Cover for the nose of a tracked underwater crawler. Datum, in mm: x from the centreline, y rearward, z up from the floor.

- Two upright plates (x ±59 to 67) pass forward through it between z 138 and 187. A bar joins them at y -226 to -214, z 141 to 167.
- Each plate offers an upward M3 thread at y -118, z 220.
- An 86 wide hood moves over the middle, which stays open above z 159. When it is shut, the rails under its wings lie over the shell's rear edge, only 1 mm above the line of the deck's edge near x ±71.
- The hood's lamp bar rests above z 191.5, out to x ±82 and back to y -160. Within x ±63 it dips to z 186 between y -180 and -160.
- The deck's front edge has half widths of 122 at z 116.3, 120 at 158 and 103 at 209, with its crown at 247. It stands at y -179.7 at the bottom and leans back 0.6 per mm of height. Below z 133 the deck's sides are cut away, back to y -130, for the motor cables.
- Stay behind y -226.
- It floods. 60 a year.

Most of the skin is curved, and 60 a year do not justify a mould, so the shell is printed in PA12 powder, smoothed and painted. Water stands on both sides, so the wall carries only knocks; it is about 2.5 to 4 mm. Along the slots for the plates it thins to 1.2 mm at the snout's flanks and to about 0.7 mm in the crown; a chip there lets in only water that is inside anyway.

The skin runs straight from an open snout at y -222 to the deck's edge, with a 0.3 mm seam. There it continues 2 mm straight back, so that the sloping wall ends blunt and not as a feather edge. The lower corners are rounded, by up to 14 mm at the rear, where the deck's sides are cut away.

Slots clear the two plates and the bar by 0.3 mm. The middle opening is 88 wide, 1 mm more than the hood on each side. Beside it a pocket on each side, out to x 83, takes the lamp bar's end. Its floor is at z 191, and is cut away out to x 64 where the bar dips and the leads pass.

Two 11 mm bosses stand on the plates' threads, with 4 mm of nylon under each screw head.

The part in CadQuery (millimetres):

```python
"""Nose shell."""

import cadquery as cq

SIDES = LEFT, RIGHT = 1, -1
CLEARANCE = {3: 3.4, 4: 4.5, 5: 5.5, 6: 6.6, 8: 9}

TUBE_FRONT = -86
CHEEK_X, CHEEK = 59, 8
CHEEK_MID = CHEEK_X + CHEEK / 2
CHEEK_OUT = CHEEK_X + CHEEK
WALL, SEAM = 3, 0.3
RIM = 2  # the nose's rim runs on past the crease, so that it ends blunt
CHINE_Z, SKIRT = 114, 2


class Station:
    """A section of the body: its y at the chine and its lean, then (x, z) of chine, waist and shoulder, and the height of the crown."""

    def __init__(self, y, lean, chine, waist, shoulder, crown):
        self.y, self.lean = y, lean
        self.chine, self.waist, self.shoulder = chine, waist, shoulder
        self.crown = crown


SNOUT = Station(-222, 0, (68.5, 138), (69, 159), (68.5, 179), 180)
CREASE = Station(-182, 0.6, (122, CHINE_Z + SKIRT + SEAM), (120, 158), (103, 209), 247)
CHINE_BLEND = (0.5, 14)  # the nose's chine is sharp at the snout and round at the crease
BOSS = 11
SPOT = 6.5
SEAT = 4
HATCH = 44
LAMP_POCKET = 83
LAMP_WALL = -151
LAMP_FLOOR = 191
LAMP_WELL = (64, -181)  # x and y to which the pocket's floor is open for the lamp and its lead
NOSE_SCREW = (-118, 220)
CHEEK_SLOT = (-219, -199)  # y at which the slot for a cheek ends square, in the chin and in the crown
PIVOT = (-241, 159)
APEX = (-145, 264)
BAR_Y = (-226, -214)
BAR_Z = (141, 167)
LUG_Z, HORN_TOP = (138, 178), 187


def block(xs, ys, zs):
    size = [abs(b - a) for a, b in (xs, ys, zs)]
    return cq.Workplane("XY").box(*size).translate((sum(xs) / 2, sum(ys) / 2, sum(zs) / 2))


def station_wire(station, inset=0, floor=0, shift=0):
    """The body's outline at a station, so far inside the skin; floor raises its bottom."""
    place = lambda x, z: (x, station.y + shift + station.lean * (z - station.chine[1]), z)
    chine, waist = (station.chine[0] - inset, station.chine[1] + floor), (station.waist[0] - inset, station.waist[1])
    shoulder = (station.shoulder[0] - 0.8 * inset, station.shoulder[1] - 0.8 * inset)
    left, right = [[cq.Vector(*place(side * x, z)) for x, z in (chine, waist, shoulder)] for side in SIDES]
    crown = cq.Vector(*place(0, station.crown - inset))
    return cq.Wire.assembleEdges([
        cq.Edge.makeLine(right[0], left[0]),
        cq.Edge.makeThreePointArc(*left),
        cq.Edge.makeThreePointArc(left[2], crown, right[2]),
        cq.Edge.makeThreePointArc(*reversed(right)),
    ])


def blended(wire, radius):
    """A section with both chines rounded."""
    return wire.fillet2D(radius, sorted(wire.Vertices(), key=lambda v: v.Z)[:2])


def skin(*wires):
    return cq.Workplane(obj=cq.Solid.makeLoft(list(wires), True))


def cylinder(d, x, y, z, height):
    return cq.Workplane("XY", origin=(x, y, z)).circle(d / 2).extrude(height)


def nose_skin(past):
    """The nose's outside, run on straight so far behind the crease."""
    return skin(blended(station_wire(SNOUT), CHINE_BLEND[0]),
                *[blended(station_wire(CREASE, shift=by), CHINE_BLEND[1]) for by in (0, past)])


nose = nose_skin(RIM).cut(
    skin(blended(station_wire(SNOUT, WALL + 1.5, WALL), CHINE_BLEND[0]),
         *[blended(station_wire(CREASE, WALL + 1, WALL, shift=by), CHINE_BLEND[1] - WALL) for by in (0, RIM)])
)

for side in SIDES:
    x, (y, seat) = side * CHEEK_MID, NOSE_SCREW
    bosses = (
        block((side * HATCH, side * (LAMP_POCKET + WALL)), (SNOUT.y, LAMP_WALL + WALL), (LAMP_FLOOR - WALL, CREASE.crown))
        .union(cylinder(BOSS, x, y, seat, CREASE.crown - seat))
        .intersect(nose_skin(BOSS))
    )
    slot = (side * (CHEEK_X - SEAM), side * (CHEEK_OUT + SEAM))
    nose = (
        nose.union(bosses)
        .cut(block((0, side * LAMP_POCKET), (SNOUT.y, LAMP_WALL), (LAMP_FLOOR, CREASE.crown)))
        .cut(block((0, side * LAMP_WELL[0]), (LAMP_WELL[1], LAMP_WALL), (LAMP_FLOOR - WALL, LAMP_FLOOR)))
        .cut(block(slot, (SNOUT.y, CREASE.y), (LUG_Z[0] - SEAM, HORN_TOP + SEAM)))
    )
    for end, zs in zip(CHEEK_SLOT, ((CHINE_Z, PIVOT[1]), (PIVOT[1], LAMP_FLOOR))):
        nose = nose.cut(block(slot, (SNOUT.y, end), zs))
    nose = nose.cut(cylinder(CLEARANCE[3], x, y, seat, SEAT)).cut(cylinder(SPOT, x, y, seat + SEAT, 20))

nose = (
    nose
    .cut(block((-CHEEK_X, CHEEK_X), (SNOUT.y, BAR_Y[1] + SEAM), (BAR_Z[0] - SEAM, BAR_Z[1] + SEAM)))
    .cut(block((-HATCH, HATCH), (SNOUT.y, TUBE_FRONT), (PIVOT[1], APEX[1])))
)

result = nose
```
